Oil has to be drained from a tank whose floor stands above the deck that carries it. The plug must be reached from under the deck.

1. The tank's floor is 2 mm sheet, its underside 66 mm above the deck. It has a 26.3 mm hole for the piece.
2. The deck is 6 mm thick and has a 30 mm hole on the same axis. The piece passes through without touching it, so that the tank can be lifted off.
3. It ends level with the deck's underside and takes a screw plug, M16 × 1.5, with 10 mm of thread and a captive seal under a 22 mm head.
4. No oil may stay behind on the floor because of a raised edge.
5. It is joined oil-tight to the floor.
6. Two a year.

A plain tube from floor to deck answers all of this. Its length is the sum of the stack: 66 + 2 + 6 = 74 mm. The top end is then flush with the floor's upper side and the oil runs off completely, while the lower end is level with the deck's underside.

The outside is 26 mm. That gives the plug's 22 mm head a full ring to seal on, leaves 5 mm of wall round the thread, and keeps 2 mm clear of the deck's hole all round. The bore is 14.5 mm, the tapping size for M16 × 1.5, right through, so one drill does both jobs. The thread is 14 mm deep for the plug's 10.

I turn it from mild steel bar, S235, which welds well to the sheet. The weld runs all round under the floor, for a bead on the upper side would hold oil back. The thread is cut last, once the boss is welded into the tank.

The part in FreeCAD (millimetres):

```python
"""Drain boss. z = 0 is its threaded lower end, level with the deck's underside and 6 mm below the deck's top; z points up to the tank."""

import math
import FreeCAD as App
import Part
from FreeCAD import Vector

DECK_T = 6
PLUG = 16
TANK_T = 2
TANK_FLOOR = 66
DRAIN_D = 26
DRAIN_TAP = 14
DRAIN_L = TANK_FLOOR + TANK_T + DECK_T


def tap_drill(size, pitch):
    return math.ceil((size - pitch) * 10 - 1e-6) / 10


def sleeve(outside, bore, length):
    tube = Part.makeCylinder(outside / 2, length).cut(Part.makeCylinder(bore / 2, length))
    rims = [e for e in tube.Edges if isinstance(e.Curve, Part.Circle)]
    return tube.makeChamfer(0.5, rims)


DRAIN_BOSS = (DRAIN_D, tap_drill(PLUG, 1.5), DRAIN_L)

boss = sleeve(*DRAIN_BOSS)
boss = boss.cut(Part.makeCylinder(PLUG / 2, DRAIN_TAP, Vector(0, 0, 0)))

result = boss
Part.show(result)
```
